Technicians who change a syringe on the analyzer need somewhere to lay a tube fitting or a seal. Design a small ledge for the black wall on either side of the syringe modules.

The wall is upright, 2 mm thick, and can be reached from behind before it is fitted. For each ledge it has two 3.4 mm holes on a level line, 15 mm to either side of a midpoint, which is the datum. The nearest module's edge is 24.5 mm from that midpoint. Allow for 10 N at the front edge, and for splashes of milk, dye and detergent. With two per analyzer, we need 120 a year.

The ledge is a plain block of black acetal, which takes milk and detergent without a coating and suits the black wall. It is milled from bar.

At 48 mm wide it clears the module by 0.5 mm. It stands 16 mm out from the wall, enough for a small fitting, and is 12 mm high. The four edges that run out from the wall have a 2 mm radius.

Two blind M3 threads in its back, 30 mm apart, take screws from behind the wall, so the front has no heads or holes to collect milk. They are cut 6.75 mm deep, for an M3 x 8 screw that goes 6 mm in through the 2 mm sheet. With 10 N at the front edge, the block tips about its lower edge, 6 mm below the screws: 10 x 16 / 6 = 27 N, or 13 N a screw.

The part in build123d (millimetres):

```python
"""Ledge, drawn on its back: the origin is the datum, on the wall's front face; Z (UP below) points out from the wall, and Y up it."""

import math
from functools import cache
from build123d import *

UP = (0, 0, 1)
PITCH = {2: 0.4, 2.5: 0.45, 3: 0.5, 4: 0.7, 5: 0.8, 6: 1, 8: 1.25, 10: 1, 12: 1.5}  # M10 and M12 are fine threads


def grid(dx, dy, x=0, y=0):
    """The corners of a dx by dy pattern about (x, y); two points if either is 0."""
    return [(x + i, y + j) for i in sorted({-dx / 2, dx / 2}) for j in sorted({-dy / 2, dy / 2})]


def level(points, z):
    """Plan points (x, y) at the height z."""
    return [(x, y, z) for x, y in points]


LEDGE_HOLES = grid(30, 0)


def block(x0, x1, y0, y1, z0, z1, r=0, mode=Mode.ADD):
    """A box between limits, its upright edges rounded by r."""
    with BuildSketch(Plane.XY.offset(z0)) as plan:
        with Locations(((x0 + x1) / 2, (y0 + y1) / 2)):
            RectangleRounded(x1 - x0, y1 - y0, r) if r else Rectangle(x1 - x0, y1 - y0)
    extrude(plan.sketch, z1 - z0, mode=mode)


def slab(w, d, z0, z1, r=0, at=(0, 0), mode=Mode.ADD):
    """A box w by d about a plan point."""
    block(at[0] - w / 2, at[0] + w / 2, at[1] - d / 2, at[1] + d / 2, z0, z1, r, mode)


def revolved(steps):
    """The solid about Z whose diameter follows the steps (d, z)."""
    points = [(0, steps[0][1])] * bool(steps[0][0]) + [(d / 2, z) for d, z in steps] + [(0, steps[-1][1])] * bool(steps[-1][0])
    return Solid.revolve(Face(Wire.make_polygon([(r, 0, z) for r, z in points])), 360, Axis.Z)


def bore(kind, d, depth, way, points, steps, **more):
    """Cuts a hole of the outline steps at each point; kind, d, depth and the rest only describe it, and don't change the cut."""
    cutter = revolved(steps)
    add([(Plane(point, z_dir=way).location * cutter) for point in points], mode=Mode.SUBTRACT)


def point_of(d):
    """The height of a 140 degree drill point."""
    return d / 2 * math.tan(math.radians(20))


def tap(m, depth, way, points, blind=False, flat=False):
    """A metric thread; a blind one is cut 1.5 pitches past the screw's depth, and drilled 2 pitches further, to a point or flat."""
    core = m - PITCH[m]
    depth += 1.5 * PITCH[m] * blind
    run_out = [(core, depth), (core, depth + 2 * PITCH[m]), (0, depth + 2 * PITCH[m] + point_of(core) * (not flat))]
    bore("tap", m, depth, way, points, [(m, 0), (m, depth)] + run_out * blind, blind=blind, flat=flat)


@cache
def make_ledge():
    with BuildPart() as ledge:
        slab(48, 12, 0, 16, 2)
        tap(3, 6, UP, level(LEDGE_HOLES, 0), blind=True)
    return ledge.part


result = make_ledge()
```
